The door of a laboratory oven is a shallow sheet-steel pan, closed by an inner panel. The pan's two sides have flanges for the panel's screws, but its top and bottom walls end in a bare edge. This part gives the screws a hold there.
- Datum: the wall's inner face and the door's vertical centreline.
- Screws: six tapping screws of 3.5 mm, 11 mm from the wall, at 73, 158 and 205 mm to both sides.
- Side flanges: 1 mm thick, 422 mm apart. The panel must lie flat on them and on this part.
- A steel bar on the panel's back dips into the door here. It is centred, 59 mm long, and starts 12.5 mm from the wall.
- Through that bar, a spring presses the panel towards the door's front with up to 140 N.
- The same part should serve top and bottom: 4,000 a year.

Once a pan's sides carry inward flanges, a brake's punch no longer fits in to fold the other two. So top and bottom get a separate flat strip, welded along the wall. It is laser-cut from 1 mm DC01, the thickness of the side flanges, so the inner panel lies level on all four. It is coated together with the pan.

The strip is 421 mm long and leaves 0.5 mm at each side flange. It is 15 mm wide, which puts 4 mm of steel beyond the centres of the screw holes. These are 2.7 mm, so that the tapping screws cut their own thread.

At that width it would foul the bar on the panel's back. A notch 63 mm long and 4 mm deep clears the bar by 2 mm at its ends and 1.5 mm along its edge. The strip stays in one piece there, 11 mm wide, and supports the panel close to the spring.

Holes and notch are symmetrical about the centreline, so one part fits both edges.

CAD program (CadQuery, mm):

```python
"""Door lip. Welded along the pan's upper or lower wall, where the brake's punch can't fold a lip.

Drawn in its place at the upper wall: x = 0, y = 0 is the door's centre, and the wall's inner face lies on y = 219.
"""

import cadquery as cq

SHEET = 1
SMALL_PILOT = 2.7
DOOR_W = 454
DOOR_H = 440
DOOR_LIP = 16
SCREW_X, SCREW_Y = DOOR_W / 2 - 11, DOOR_H / 2 - 12
DOOR_SCREWS = [(side * x, y) for y in (SCREW_Y, -SCREW_Y) for side in (-1, 1) for x in (73, 158, 205)]
DOOR_SCREWS += [(-SCREW_X, y) for y in (198, 99, 0, -99, -198)] + [(SCREW_X, y) for y in (198, 132, 65, -18, -108, -198)]
MOUNT_Y = 199
MOUNT_L = 59
MOUNT_W = 15

mount = (
    cq.Workplane("XY", origin=(0, MOUNT_Y, 0))
    .box(MOUNT_L + 4, MOUNT_W + 3, SHEET, centered=(True, True, False))
    .edges("|Z")
    .fillet(1.5)
)

lip = (
    cq.Workplane("XY", origin=(0, DOOR_H / 2 - DOOR_LIP, 0))
    .box(DOOR_W - 2 * DOOR_LIP - 1, DOOR_LIP - SHEET, SHEET, centered=(True, False, False))
    .cut(mount)
    .faces(">Z")
    .workplane(origin=(0, 0, 0))
    .pushPoints(DOOR_SCREWS)
    .hole(SMALL_PILOT)
)

result = lip
```
